- Passes a finger's press from a thin film keypad to three switches below it, on a robotic mower's control panel.
- Heights are from the circuit board's upper face; x runs along the row from the middle key.
- Switches: at x −17, 0 and 17, with their tops at 5.05 mm. The board is free between them.
- Cover: its underside is at 10.4 mm. A round hole 13 mm across lies over each switch.
- Film: glued over the holes, with its underside at 13.3 mm. It needs support, but no switch may be held down at rest.
- The cover's pocket is 54 mm long and leaves 9.5 mm beside the row's centre line on its narrow side.
- Nothing else may hold the part, and a press must work only its own switch.
- The space is dry, but heats up in the sun. One per mower, 100,000 a year.

Three separate plungers would have to be placed one by one and could tip. A single silicone mat, compression moulded, holds all three and returns by its own spring.

A sheet 51 x 16 mm and 1 mm thick lies against the cover's underside. Four legs, 2.6 mm across, stand on the board between the switches and keep it there, so the mat needs no fixing.

Over each switch a key top 9 mm across rises to the film and supports it. It has 2 mm of room all round in the 13 mm hole, so the film can bend. A low collar, 12.6 mm across, fits the hole and centres the mat.

Below, a plunger 5 mm across ends 0.2 mm above the switch. That gap keeps the switch free at rest, and the thin sheet between the keys passes little of a press on to its neighbours.

The part in build123d (millimetres):

```python
"""Key mat. Three plungers between the keypad and the board's switches; four legs on the board hold it against the cover. z is the height above the ground under the mower; the board's upper face lies at z = 231.6."""

import math
from build123d import *

WALL = 3
DRAFT = 1
LEAN = math.tan(math.radians(DRAFT))
PCB = 1.6
PAD_Z = 245
PAD_T = 0.125
PAD_KEYS = [-17, 0, 17]
PAD_KEY_D = 9
PAD_HOLE_D = 13
PLUNGER_D = 5
PLUNGER_GAP = 0.2
SWITCH_H = 5.05
PANEL_Z = 230


def both(points):
    """The points and their mirror images on the other side of the centre line."""
    return [(side * x, y) for x, y in points for side in (1, -1)]


def shape(points, plane=Plane.XZ, radius=0):
    """A polygon on a plane, with rounded corners if a radius is given."""
    face = Face(Wire.make_polygon([(u, v, 0) for u, v in points]))
    return plane * (face.fillet_2d(radius, face.vertices()) if radius else face)


def plate(w, l, r, z, at=(0, 0)):
    """A level rectangle with round corners."""
    return shape([(at[0] + i * w / 2, at[1] + j * l / 2) for i, j in ((-1, -1), (1, -1), (1, 1), (-1, 1))], Plane.XY.offset(z), r)


def block(w, l, r, root, tip, at=(0, 0), lean=LEAN):
    """A drafted block, w by l at its tip."""
    grow = lean * abs(tip - root)
    return Solid.make_loft([plate(w + 2 * grow, l + 2 * grow, r and r + grow, root, at).outer_wire(), plate(w, l, r, tip, at).outer_wire()], ruled=True)


def post(at, root, tip, d, lean=LEAN):
    """A drafted boss or cored hole, d across at its tip."""
    return Solid.make_cone(d / 2 + lean * abs(tip - root), d / 2, abs(tip - root), Plane((*at, root), z_dir=(0, 0, tip - root)))


top, board = PAD_Z - WALL, PANEL_Z + PCB
with BuildPart() as mat:
    add(block(51, 16, 3, top - 1, top))
    for x in PAD_KEYS:
        add([post((x, 0), top - 0.1, PAD_Z - PAD_T, PAD_KEY_D), post((x, 0), top - 0.1, top + 1, PAD_HOLE_D - 0.4), post((x, 0), top - 0.5, board + SWITCH_H + PLUNGER_GAP, PLUNGER_D)])
    add([post(at, top - 0.5, board, 2.6) for at in both([(PAD_KEYS[2] / 2, -3), (PAD_KEYS[2] / 2, 3)])])

result = mat.part
```
